A sealed electronics box on a mobile robot stands on four rubber mounts. Each mount's M6 stud comes up through the box floor and a 6.35 mm mounting plate, and ends 9.1 mm above the plate. Design the piece that clamps plate and floor down on that stud and also carries the lid at the same point.

The lid is 1.5 mm sheet with 6.6 mm holes, held by M6 × 12 screws from above. The box wall ends 105 mm above the plate. A 6 mm sponge gasket on its rim should be squeezed to 4 mm, no more, however hard the screws are pulled. Water lies on the lid after hosing and must not creep in past the screws; 6 × 1.5 mm O-rings are in stock. Four per box, 48 a year.

The gasket fixes the length: 105 mm of wall plus 4 mm of squeezed sponge is 109 mm. Metal then stops the lid, and the screws cannot crush the foam.

Hexagon bar, 12.7 mm across flats, lets a spanner tighten the piece on its stud without any milling. It is sawn to length and tapped M6 from both ends, 14 mm deep. That takes the 9.1 mm of stud below and the 10.5 mm of screw that passes the lid above. The bar is 304, as it lives with damp air and a stainless box.

The top has a 90° countersink, 10.3 mm across. The O-ring, 9 mm over its outside, lies in it around the screw and is pressed against the lid's underside. The rim left around the countersink is the hard seat for the lid.

The part in build123d (millimetres):

```python
"""Lid spacer."""

from build123d import *

SPACER_H = 109
SPACER_AF = 12.7
SPACER_TAP = 14
RING_SEAT = 10.3


def outline(points, plane=Plane.XY, radius=0):
    with BuildSketch(plane) as sketch:
        with BuildLine():
            Polyline(*points, close=True)
        make_face()
        if radius:
            fillet(sketch.vertices(), radius)
    return sketch.sketch


def turned(*profile):
    """A half section of (radius, z) points, to revolve about Z."""
    return outline(profile, Plane.XZ)


def hexagon(across, height, z=0):
    with BuildPart() as prism:
        with BuildSketch(Plane.XY.offset(z)):
            RegularPolygon(across / 2, 6, major_radius=False)
        extrude(amount=height)
    return prism.part


def at(x=0, y=0, z=0, turn=0):
    return Location((x, y, z), (0, 0, turn))


def down(x, y, z):
    return Location((x, y, z), (180, 0, 0))


height = SPACER_H

with BuildPart(mode=Mode.PRIVATE) as tapped:
    revolve(turned((0, 0), (3, 0), (3, SPACER_TAP), (2.5, SPACER_TAP), (2.5, SPACER_TAP + 3), (0, SPACER_TAP + 4.5)))
with BuildPart() as bar:
    add(hexagon(SPACER_AF, height))
    with Locations(at(), down(0, 0, height)):
        add(tapped.part, mode=Mode.SUBTRACT)
    revolve(turned((0, height), (RING_SEAT / 2, height), (0, height - RING_SEAT / 2)), mode=Mode.SUBTRACT)

result = bar.part
```
